This link joins the shoulder and elbow of a massage robot, whose parallel axes are 490 mm apart. It stands to one side of the arm's mid-plane, which is the datum. At the shoulder it bolts to a gear flange 150 mm out, with a 28 mm pilot, twelve M4 screws in a 16-place circle of 77 mm and a 3 mm dowel; the gear behind is 110 mm across. At the elbow the flange is 138 mm out, with a 26 mm pilot, twelve M3 and a dowel set out likewise on 62 mm, and a 90 mm gear. The joint housings, 128 and 106 mm across, end at 104 and 96 mm. Peak torques are 204 and 107 Nm. A plugged cable harness must pass from joint to joint inside, and round covers, 98 and 86 mm across, close the outer ends 186 and 170 mm out, each held by two M4 screws in free places of its bolt circle. 100 a year, in oily, wiped-down rooms.

A light link that hides a harness has to be a closed hollow beam with a barrel at each end. I sand-cast it in A356 round one core, mill it from both sides and paint it.

The beam's wall is 4.5 mm. At its slimmest, 92 by 70 mm, the full 204 Nm gives about 204,000 × 46 / 1.2 million = 8 MPa, so pouring and stiffness decide the wall. The rounded box section also resists the twist that comes from standing beside the load.

The barrels match the housings at 128 and 106 mm and start 0.8 mm from them. Each is bored 3 mm larger than its gear and has a bolting wall, 8 mm at the shoulder and 7 mm at the elbow. Behind that wall the barrel is open to the outside: the screws are driven there, and the core's hollow opens there too, so the harness can be drawn through and plugged in before the covers go on.

The part in build123d (millimetres):

```python
"""Upper arm."""

import functools
import math
from dataclasses import dataclass, replace
from build123d import *

UPPER_ARM = 490
LEAD_IN = 0.5
CAST_WALL = 4.5
LINK_PLACES = 16
DOWEL = 3
RING_WIDTH = 8
SEAM_GAP = 0.8
CASE_FLANGE = 4
PLATE_SPIGOT = 3
WAVE_WASHER = 2
READER_HEIGHT = 10.6
TAIL_SUPPORT = 5
TAIL_LIP = 1


@dataclass(frozen=True)
class Drive:
    """The drive of one joint. Heights run outward along the joint's axis, from the arm's mid-plane."""
    name: str
    size: int  # of the strain-wave gear
    od: float
    face: float
    gear: tuple  # outside, bolt circle, length, length of the fixed ring
    output: tuple  # outside, bolt circle, bore
    screw: float
    bolts: int  # on each ring of the gear
    screw_lengths: tuple  # gear to housing, link to gear, brake to case
    case_od: float
    case_screw: float
    stator: tuple  # outside, bore, length
    bearing: tuple  # number, bore, outside, width, over the inner ring
    seal: tuple  # outside, width
    hub: float
    shaft_bore: float
    tube: float
    brake: tuple  # outside, length
    reader: float
    flange: float
    link_wall: float
    link_end: float
    cap: float
    watts: int
    lead: float  # of the motor, over its insulation
    torque: tuple  # motor, brake, joint rated, joint peak
    grams: tuple  # stator, magnet ring, gear, brake

    journal = property(lambda j: j.bearing[1])
    nose = property(lambda j: j.journal - 1)
    rotor_seat = property(lambda j: j.journal + 2.5)
    ring_seat = property(lambda j: j.face - RING_WIDTH)
    front_wall = property(lambda j: j.face + 3 - j.bearing[3])
    gear_foot = property(lambda j: j.face + CASE_FLANGE)
    hub_top = property(lambda j: j.gear_foot + j.seal[1] + 1)
    gear_top = property(lambda j: j.gear_foot + j.gear[2])
    wave_foot = property(lambda j: j.gear_top - 15)
    wave_top = property(lambda j: j.gear_top - 5)
    link_seat = property(lambda j: j.gear_top + j.flange)
    link_back = property(lambda j: j.link_seat + j.link_wall)
    stator_top = property(lambda j: j.front_wall - 2)
    stator_foot = property(lambda j: j.stator_top - j.stator[2])
    case_rear = property(lambda j: j.stator_foot - 5)
    plate_top = property(lambda j: j.case_rear + PLATE_SPIGOT)
    plate_back = property(lambda j: j.plate_top - j.bearing[3] - WAVE_WASHER - 2)
    brake_back = property(lambda j: j.plate_back - j.brake[1])
    shaft_tail = property(lambda j: j.brake_back - 4)
    tube_shoulder = property(lambda j: j.brake_back - 5)
    reader_back = property(lambda j: j.brake_back - READER_HEIGHT)
    support_back = property(lambda j: j.reader_back - TAIL_SUPPORT)
    tube_tail = property(lambda j: j.support_back + TAIL_LIP + 0.5)
    tube_seat = property(lambda j: j.tube - 0.6)
    case_pcd = property(lambda j: (j.case_od + j.stator[0]) / 2)
    lead_r = property(lambda j: j.stator[0] / 2 - 5)
    felt = property(lambda j: j.nose + 6)
    skirt = property(lambda j: j.gear[0] + 3)
    pilot = property(lambda j: j.tube + 12)
    recess = property(lambda j: j.output[1] + 12)
    cap_top = property(lambda j: round(0.47 * j.od))


SHOULDER = Drive("Shoulder", 25, od=128, face=104, gear=(110, 102, 37, 22), output=(85, 77, 64), screw=4, bolts=12, screw_lengths=(35, 20, 16), case_od=88, case_screw=3,
                 stator=(76, 46, 29), bearing=(6805, 25, 37, 7, 28.8), seal=(32, 4), hub=46, shaft_bore=18, tube=16, brake=(70, 16), reader=52,
                 flange=5, link_wall=8, link_end=186, cap=98, watts=400, lead=2, torque=(2, 2, 140, 204), grams=(480, 115, 1310, 330))
ELBOW = Drive("Elbow", 20, od=106, face=96, gear=(90, 84, 33, 19), output=(70, 62, 52), screw=3, bolts=12, screw_lengths=(30, 16, 16), case_od=72, case_screw=3,
              stator=(60, 36, 22), bearing=(6804, 20, 32, 7, 23.8), seal=(26, 4), hub=40, shaft_bore=15.5, tube=14, brake=(56, 13), reader=44,
              flange=5, link_wall=7, link_end=170, cap=86, watts=220, lead=1.5, torque=(0.92, 1, 64, 107), grams=(240, 60, 810, 180))
UPPER_BEAM = ((0, -56, 56, -174, -114, 2.6), (45, -62, 62, -183, -109, 2.8), (110, -60, 60, -185, -107, 3), (220, -51, 51, -180, -106, 3),
              (340, -46, 46, -173, -103, 3), (435, -49, 49, -168, -100, 2.8), (UPPER_ARM, -45, 45, -160, -105, 2.6))
PITCH = {2: 0.4, 2.5: 0.45, 3: 0.5, 4: 0.7, 5: 0.8, 6: 1, 8: 1.25, 10: 1.5, 12: 1.75, 20: 1.5}
CLEAR = {2: 2.4, 2.5: 2.9, 3: 3.4, 4: 4.5, 5: 5.5, 6: 6.6, 8: 9, 10: 11}
UP, DOWN = Vector(0, 0, 1), Vector(0, 0, -1)


@dataclass(frozen=True)
class Bore:
    """A drilled hole from its mouth. kind: plain, tap or ream. head: a counterbore (across, deep), or a countersink (across, 0)."""
    at: Vector
    along: Vector
    d: float
    depth: float
    kind: str = "plain"
    blind: bool = False
    head: tuple = None

    def moved(self, place):
        return replace(self, at=spot(place, self.at), along=way(place, self.along))


def spot(place, point=(0, 0, 0)):
    return (place * Pos(Vector(point))).position


def way(place, direction=UP):
    return spot(place, direction) - place.position


def frame(origin, z, x):
    return Plane(origin, x_dir=x, z_dir=z).location


def circle_of(pcd, count, start=0):
    return [(pcd / 2 * math.cos(a), pcd / 2 * math.sin(a)) for a in (math.radians(start + 360 * k / count) for k in range(count))]


def bores(spots, z, along, d, depth, kind="plain", blind=False, head=None):
    return [Bore(Vector(x, y, z), along, d, depth, kind, blind, head) for x, y in spots]


def rod(d, z0, z1, x=0, y=0):
    return Solid.make_cylinder(d / 2, z1 - z0, Plane((x, y, z0)))


def slab(x0, x1, y0, y1, z0, z1):
    return Solid.make_box(x1 - x0, y1 - y0, z1 - z0, Plane((x0, y0, z0)))


def drilled(holes):
    """What the holes take away. A blind thread is drilled three pitches deeper than it is tapped."""
    tools = []
    for h in holes:
        r, side = h.d / 2, [(0, -1)]
        if h.head and h.head[1]:
            side += [(h.head[0] / 2, -1), (h.head[0] / 2, h.head[1]), (r, h.head[1])]
        elif h.head:
            side += [(h.head[0] / 2 + 1, -1), (r, h.head[0] / 2 - r)]
        else:
            side += [(r, -1)]
        end = h.depth + (0 if h.blind else 0.5)
        side += [(r, end)]
        if h.blind and h.kind != "plain":
            core, more = (r - PITCH[h.d] / 2, 3 * PITCH[h.d]) if h.kind == "tap" else (r - 0.1, 0.5)
            side += [(core, end), (core, end + more)]
        tools.append(Solid.revolve(half_section([*side, (0, side[-1][1])]), 360, Axis.Z).moved(Plane(h.at, z_dir=h.along).location))
    return tools


def chamfered(points):
    """A closed outline of (r, z); a third figure chamfers that corner."""
    out = []
    for k, p in enumerate(points):
        if len(p) == 2:
            out.append(p)
            continue
        for q in (points[k - 1], points[(k + 1) % len(points)]):
            part = p[2] / math.dist(p[:2], q[:2])
            out.append((p[0] + (q[0] - p[0]) * part, p[1] + (q[1] - p[1]) * part))
    return out


def half_section(points):
    return Face(Wire.make_polygon([(r, 0, z) for r, z in chamfered(points)]))


def oval_point(outline, angle):
    (x0, x1, y0, y1, *fullness), c, s = outline, math.cos(math.radians(angle)), math.sin(math.radians(angle))
    n = fullness[-1] if c > 0 else fullness[0]
    r = (abs(c) ** n + abs(s) ** n) ** (-1 / n)
    return (x0 + x1) / 2 + (x1 - x0) / 2 * r * c, (y0 + y1) / 2 + (y1 - y0) / 2 * r * s


def faired(rows, count):
    """Rows at even steps, on curves that pass through the given ones and never overshoot them."""
    steps = [max(abs(v - u) for u, v in zip(a, b)) ** 0.7 for a, b in zip(rows, rows[1:])]
    rates = [[(v - u) / h for u, v in zip(a, b)] for a, b, h in zip(rows, rows[1:], steps)]
    slopes = [rates[0], *([2 * p * q / (p + q) if p * q > 0 else 0 for p, q in zip(a, b)] for a, b in zip(rates, rates[1:])), rates[-1]]
    out = []
    for i in range(count):
        s, k = i * sum(steps) / (count - 1), 0
        while k < len(steps) - 1 and s > steps[k]:
            s, k = s - steps[k], k + 1
        t, h = s / steps[k], steps[k]
        out.append([(1 + 2 * t) * (1 - t) ** 2 * a + t * (1 - t) ** 2 * h * p + t * t * (3 - 2 * t) * b + t * t * (t - 1) * h * q
                    for a, b, p, q in zip(rows[k], rows[k + 1], slopes[k], slopes[k + 1])])
    return out


def ovals(rows, count, points=24, start=0):
    return [[Vector(*oval_point(row[1:], start + 360 * k / points), row[0]) for k in range(points)] for row in faired(rows, count)]


def inset(loops, wall):
    """The same loops, one wall further in, square to the surface; the first and last stay flat."""
    out = []
    for i, loop in enumerate(loops):
        below, above = loops[max(i - 1, 0)], loops[min(i + 1, len(loops) - 1)]
        moved = [p - (loop[(k + 1) % len(loop)] - loop[k - 1]).cross(above[k] - below[k]).normalized() * wall for k, p in enumerate(loop)]
        level = sum(p.Z for p in moved) / len(moved)
        out.append([Vector(p.X, p.Y, level) for p in moved] if i in (0, len(loops) - 1) else moved)
    return out


def lofted(loops, wall=0):
    return Solid.make_loft([Wire([Edge.make_spline(loop, periodic=True, parameters=list(range(len(loop) + 1)))]) for loop in (inset(loops, wall) if wall else loops)])


UPPER_BARRELS = ((SHOULDER, frame((0, 0, 0), (0, -1, 0), (1, 0, 0))), (ELBOW, frame((0, 0, UPPER_ARM), (0, -1, 0), (1, 0, 0))))


@functools.cache
def beam_skin(rows, wall=0):
    return lofted(ovals(rows, 16, 24, 90), wall)


def barrel_section(j):
    r, start = j.od / 2, j.face + SEAM_GAP
    knee, lip = (r - 0.8, 0, j.link_seat - 4), (j.cap / 2 + 2, 0, j.link_end)
    straight = Wire.make_polygon([lip, (0, 0, j.link_end), (0, 0, start), (r, 0, start), knee], close=False)
    return Face(Wire([*straight.edges(), Edge.make_tangent_arc(knee, Vector(knee) - Vector(r, 0, start), lip)]))


@functools.cache
def link_skin(rows, barrels):
    with BuildPart() as skin:
        add(beam_skin(rows))
        for j, at in barrels:
            add(Solid.revolve(barrel_section(j), 360, Axis.Z).moved(at))
    return skin.part


@functools.cache
def link_room(rows, barrels):
    """The cored hollow of a link's beam. It opens into each barrel behind the bolting wall."""
    with BuildPart() as room:
        add(beam_skin(rows, CAST_WALL))
        add([rod(j.od + 2, j.face - 10, j.link_back + 2).moved(at) for j, at in barrels], mode=Mode.SUBTRACT)
        add([slab(-j.od, j.od, -j.recess / 4, j.recess / 4, 0, j.link_end).moved(at) for j, at in barrels], mode=Mode.SUBTRACT)
    return room.part


def link_bolts(j):
    # sixteen places on each circle; the four on the axes take no link screw, which leaves room for the dowel and the two cap screws
    return [p for k, p in enumerate(circle_of(j.output[1], LINK_PLACES)) if k % (4 if j.bolts == 12 else 2)]


def link_dowel(j):
    return [(0, j.output[1] / 2)]


def cap_screws(j):
    return circle_of(j.output[1], 2)


def link_holes(j):
    return [*bores(link_bolts(j), j.link_back, DOWN, CLEAR[j.screw], j.link_wall), *bores(link_dowel(j), j.link_back, DOWN, DOWEL, j.link_wall, "ream")]


def barrel_holes(j):
    return [*link_holes(j), *bores(cap_screws(j), j.link_back, DOWN, 4, j.link_wall, "tap")]


def barrel_pockets(j):
    """What is bored out of a link's barrel: room for the gear, the pilot, and the recess under the cap."""
    pilot = j.pilot / 2
    return half_section([(0, j.face), (j.skirt / 2, j.face), (j.skirt / 2, j.link_seat), (pilot, j.link_seat, LEAD_IN), (pilot, j.link_back), (j.recess / 2, j.link_back), (j.recess / 2, j.link_end + 1), (0, j.link_end + 1)])


def barrel_cuts(barrels):
    return [*(Solid.revolve(barrel_pockets(j), 360, Axis.Z).moved(at) for j, at in barrels), *drilled([h.moved(at) for j, at in barrels for h in barrel_holes(j)])]


with BuildPart() as arm:
    add(link_skin(UPPER_BEAM, UPPER_BARRELS))
    add(link_room(UPPER_BEAM, UPPER_BARRELS), mode=Mode.SUBTRACT)
    add(barrel_cuts(UPPER_BARRELS), mode=Mode.SUBTRACT)

result = arm.part
```
